This plate closes the hollow foot of a table-top robotic hand and carries its circuit board. Take the centre of the plate's seated upper face as datum, z up.

- It fits a rebate of 58.8 x 56.8 mm, corner radius 5.4 mm, 4.2 mm deep.
- The foot has 2.3 mm pilot holes at (±14, ±23), 9.5 mm deep, for 2.9 x 9.5 mm tapping screws with heads 5.5 mm across and 2.4 mm high.
- Nothing may stand out below the rebate: the bench is only 1 mm away.
- The board is 49 x 37 x 1.6 mm, with 2.7 mm holes at (±21, ±15) for 2.2 x 6.5 mm tapping screws. Soldered pins stick out 2.2 mm underneath.
- Plugs are pushed onto the board by hand before the plate goes in. It carries none of the hand's weight.
- Indoors, storage up to 50 °C; 20 needed a year.

The screw heads settle the thickness. A 2.4 mm head sunk flush, with 1.5 mm of plate left under it to clamp, needs 3.9 mm, so the plate is 4 mm. At 58 x 56 mm it has 0.4 mm of play on each side.

Four bosses, 3.6 mm high, keep the soldered pins 1.4 mm off the plate. They are 5.5 mm across, which leaves 1.8 mm of wall round a 1.9 mm pilot hole. A board screw reaches 4.9 mm below the board, further than the boss is high. The pilot therefore runs on into the plate and stops 1.2 mm short of its underside.

It is printed in PETG with the bosses up. Only the roofs of the four counterbores need support, and that pulls out from below.

The part in build123d (millimetres):

```python
"""Bottom cover. z = 0 is the bench; the plate's seated upper face, the brief's datum, lies at z = 5.2."""

from collections import namedtuple
from build123d import *

UP = (Align.CENTER, Align.CENTER, Align.MIN)
DOWN = (Align.CENTER, Align.CENTER, Align.MAX)
PLAY = 0.2  # the plate's underside lies so far inside the rebate
LEAD_IN = 0.5
Screw = namedtuple("Screw", "d head high pilot clear bore")
ST29 = Screw(2.9, 5.5, 2.4, 2.3, 3.3, 6.2)
ST22 = Screw(2.2, 4.2, 1.8, 1.9, 2.6, 4.8)
BOARD_SCREW_L = 6.5
PAST_TIP = 1.5  # a pilot hole is so much deeper than its screw
FOOT_H = 3
FOOT_SUNK = 2
DISC_Z = FOOT_H - FOOT_SUNK
COVER_W, COVER_D, COVER_T, COVER_R = 58, 56, 4, 5
COVER_SCREWS = [(x, y) for x in (-14, 14) for y in (-23, 23)]
COVER_SEAT = DISC_Z + COVER_T + PLAY
COVER_CLAMP = 1.5
BOARD_T = 1.6
BOARD_HOLES = [(x, y) for x in (-21, 21) for y in (-15, 15)]
BOSS_D, BOSS_H = 5.5, 3.6
BOARD_Z = COVER_SEAT + BOSS_H
BOARD_TOP = BOARD_Z + BOARD_T


def facing(at, way):
    """A place whose z points that way."""
    return Plane(at, z_dir=way).location


COVER_SCREW_PLACES = [facing((x, y, COVER_SEAT - COVER_CLAMP), (0, 0, -1)) for x, y in COVER_SCREWS]
BOARD_SCREW_PLACES = [Pos(x, y, BOARD_TOP) for x, y in BOARD_HOLES]


def cut_pilots(places, screw, long):
    with Locations(*places):
        Cylinder(screw.pilot / 2, long + PAST_TIP, align=DOWN, mode=Mode.SUBTRACT)


def cut_screw_seats(places, screw, clamp):
    """A counterbore over each place, and a clearance hole under it."""
    with Locations(*places):
        Cylinder(screw.bore / 2, 2 * screw.head, align=UP, mode=Mode.SUBTRACT)
        Cylinder(screw.clear / 2, clamp, align=DOWN, mode=Mode.SUBTRACT)


with BuildPart() as cover:
    with BuildSketch(Plane.XY.offset(COVER_SEAT - COVER_T)):
        RectangleRounded(COVER_W, COVER_D, COVER_R)
    extrude(amount=COVER_T)
    chamfer(cover.faces().filter_by(Plane.XY).edges(), LEAD_IN)
    with Locations(*[(x, y, COVER_SEAT) for x, y in BOARD_HOLES]):
        Cylinder(BOSS_D / 2, BOSS_H, align=UP)
    cut_pilots(BOARD_SCREW_PLACES, ST22, BOARD_SCREW_L)
    cut_screw_seats(COVER_SCREW_PLACES, ST29, COVER_T)

result = cover.part
```
